Inside a transformer, insulated leads run level from the windings and then turn toward the tap changer. This part holds them apart just before that turn, one on each side of the core.

- It is carried by two round wooden rails, 35 mm thick, one 1170 mm above the other. Datum: the lower rail's axis.
- Leads: 12 mm over their paper, in three groups of up to nine, one above another at 24 mm. The groups' middles lie 160, 400 and 1010 mm above the datum, in line with the rails.
- A short circuit pushes a lead sideways with about 50 N.
- Neighbouring leads differ by 812 V.
- Under oil at up to 100 °C; no metal.
- 120 a year.

No metal, hot oil and a steady grip on paper point to densified wood, which insulates and can be glued to the rails. I cut each comb from 40 mm board.

The rails and leads lie in one upright line, so the comb is a plain bar 80 mm wide and 1250 long, with a 35.3 mm hole near each end. That leaves over 22 mm of wood round the rails on every side. Holes no wider than the rails would have no room for glue or for an error in their spacing; the 0.3 mm of play gives a little for both. Corners have a 20 mm radius.

Each lead gets its own 14 mm hole: 2 mm of play to thread it through without scuffing the paper. Sharp edges would cut into the paper, so they are rounded to 2 mm on both faces. The play alone would leave a lead loose to chafe, so each lead is wedged with glued paper packing once it is through. At 24 mm spacing 10 mm of wood remain between holes, and 6 mm between their rounded edges. Against 50 N, a bearing area of 12 × 36 mm between the rounded edges gives 0.1 MPa, which the paper stands.

Closed holes keep a lead in whichever way it is pushed. The price is that leads are threaded in from the end. The outline and all holes are routed from one side; the board is then turned over to round the holes' far edges.

The part in build123d (millimetres):

```python
"""Lead comb. Braces the tap leads where they turn toward the tap changer.

y points up and z along the leads; the lower rail's axis lies at x = 590, y = 170.
"""

from build123d import *

BASE_H = 130
FLOOR_T = 20
FLOOR_Z = BASE_H + FLOOR_T
PACKETS = [(480, 70), (450, 108), (410, 143), (360, 173), (300, 200), (220, 224)]  # sheet width, half depth of the stack
YOKE_H = PACKETS[0][0]
FOOT = (160, 760, 30)
FOOT_PAD_T = 10
CORE_Z = FLOOR_Z + FOOT[2] + FOOT_PAD_T
SILL_Z = CORE_Z + YOKE_H
CLEAT_T = 40
LANE_Y = 590
LEAD_D = 12
LEAD_PITCH = 24
LEAD_RAIL_D = 35
SLIP = 0.3  # a rail's hole is this much over the rail, for glue and an error in spacing
LEAD_HOLE_EDGE = 2  # radius
LEAD_RAIL_ZS = (840, 2010)
LANE_ZS = (1850, 1240, 1000)
COMB_W = 80
STEPS = 8
CUT = Mode.SUBTRACT


def both(half):
    return (-half, half)


def row(count, pitch):
    return [pitch * (k - (count - 1) / 2) for k in range(count)]


def oblong(w, h, r=0, at=(0, 0)):
    return [(at[0] + i * w / 2, at[1] + j * h / 2, r) for i, j in ((-1, -1), (1, -1), (1, 1), (-1, 1))]


def outline(corners, plane=Plane.XY):
    """A sketch through corners (u, v) or (u, v, radius)."""
    points, arcs = [Vector(c[:2]) for c in corners], []
    for corner, before, p, after in zip(corners, points[-1:] + points, points, points[1:] + points):
        if r := sum(corner[2:]):
            a, b = (before - p).normalized(), (after - p).normalized()
            sine, cosine = (a - b).length / 2, (a + b).length / 2
            arcs.append((p + a * (r * cosine / sine), p + (a + b).normalized() * (r / sine - r), p + b * (r * cosine / sine)))
        else:
            arcs.append((p,))
    lines = [Edge.make_line(a[-1], b[0]) for a, b in zip(arcs, arcs[1:] + arcs) if (a[-1] - b[0]).length > 1e-6]
    with BuildSketch(plane) as sketch:
        make_face(lines + [Edge.make_three_point_arc(*arc) for arc in arcs if len(arc) == 3])
    return sketch.sketch


def prism(corners, span, plane=Plane.XY, mode=Mode.ADD):
    extrude(outline(corners, plane.offset(span[0])), span[1] - span[0], dir=plane.z_dir, mode=mode)


def boss(d, span, at=((0, 0),), axis="z", mode=Mode.ADD):
    """Cylinders over a span of the axis; at gives the two other coordinates in the order x, y, z."""
    k = "xyz".index(axis)
    with Locations(*[(*p[:k], sum(span) / 2, *p[k:]) for p in at]):
        Cylinder(d / 2, abs(span[1] - span[0]), rotation=((0, 90, 0), (90, 0, 0), (0, 0, 0))[k], mode=mode)


def bore(d, span, at=((0, 0),), axis="z"):
    boss(d, span, at, axis, CUT)


def lead_holes():
    """A lane for each tap lead, between the two rails."""
    bore(LEAD_D + 2, both(CLEAT_T), [(LANE_Y, z - SILL_Z + dz) for z in LANE_ZS for dz in row(STEPS + 1, LEAD_PITCH)])
    bore(LEAD_RAIL_D + SLIP, both(CLEAT_T), [(LANE_Y, z - SILL_Z) for z in LEAD_RAIL_ZS])


low, high = (z - SILL_Z for z in LEAD_RAIL_ZS)
with BuildPart() as part:
    prism(oblong(COMB_W, high - low + COMB_W, 20, (LANE_Y, (low + high) / 2)), both(CLEAT_T / 2))
    lead_holes()
    # Round edges spare the leads' paper; glued paper packing then wedges each lead in its hole
    fillet([edge for edge in part.edges().filter_by(GeomType.CIRCLE) if edge.radius < LEAD_RAIL_D / 2], LEAD_HOLE_EDGE)

result = part.part
```
